- Job: grip the end of a ceramic tube, take the end of its resistance wire, and offer a flat place to weld on the next conductor.
- Datum: the tube's axis at its end face.
- Tube: 12 mm outside, edge chamfered 0.5 mm; 4 mm of its length is free for this part.
- Wire: 0.4 mm, welded on the outside; with the wire, nothing may stand more than 7 mm from the axis.
- Next conductor: a flat blade or strip, 2.8 to 3.5 mm wide, lying 6 mm below the axis and beginning 0.5 mm beyond the end face.
- A sleeve of 4.5 mm bore must slide over the blade's joint, with its axis 4.9 mm below the tube's.
- Current: 7.85 A for 0.4 s, every 100 s.
- Steady heat 160 °C; later buried in cement.
- Quantity: 80,000 a year.

Holding without solder or screws calls for a spring, so the part is 0.5 mm stainless spring strip. At 80,000 a year it comes from a progressive die and is then curled.

The band is 4 mm wide and wraps 320° of the tube. It is curled 0.6 mm under the tube's diameter and springs on over the chamfer. Its outside sits about 6.5 mm from the axis, and the wire brings that to about 6.9 mm.

A flat tail carries the weld tab, which reaches 4 mm past the tube. The tab is 3.2 mm wide and just passes inside the 4.5 mm sleeve.

A 0.8 mm relief parts the tab from the curl, so the tab stays flat. The neck left beside it is 1.1 x 0.5 mm. At 14 A/mm² it warms by about 15 K in a pulse.

The model, in OpenSCAD:

```openscad
// Terminal band.

$fn = 96;
eps = 0.01;

CORE_D = 12;
BAND_T = 0.5;
BAND_W = 4;
BAND_WRAP = 320;
BAND_TAIL = 1.6;
TAIL_W = 2.4;
BAND_R = CORE_D / 2 - 0.04;  // inside, as it sits: pressing on the core
TAB_L = 4;
TAB_RELIEF = 0.8;
STRIP_R = 0.3;
BAND_FLAT = [[-TAIL_W, 0], [-TAIL_W, -BAND_TAIL], [TAB_L, -BAND_TAIL], [TAB_L, BAND_TAIL],  // tail and tab, up to the curl
             [TAB_RELIEF, BAND_TAIL], [TAB_RELIEF, -BAND_T], [0, -BAND_T], [0, 0]];

// Rounds the outer corners, then the inner ones.
module round_corners(r) {
    offset(r = -r) offset(delta = r)
        offset(r = r) offset(delta = -r)
            children();
}

// The tail runs on past the curl while it is rounded, so its corners there stay sharp.
module flat_tail() {
    difference() {
        round_corners(STRIP_R)
            union() {
                polygon(BAND_FLAT);
                translate([-TAIL_W, -BAND_T])
                    square([TAIL_W, BAND_TAIL]);
            }
        translate([-TAIL_W - eps, eps])
            square([TAIL_W + 2 * eps, BAND_TAIL]);
    }
}

// A strip curled round the core, which ends at x = 0. Its flat tail carries a tab out past that end.
module band() {
    union() {
        translate([-BAND_W, 0, 0])
            rotate([90, 0, 90])
                rotate([0, 0, -90])
                    rotate_extrude(angle = BAND_WRAP)
                        translate([BAND_R, 0])
                            square([BAND_T, BAND_W]);
        translate([0, 0, -BAND_R - BAND_T])
            linear_extrude(height = BAND_T)
                flat_tail();
    }
}

band();
```
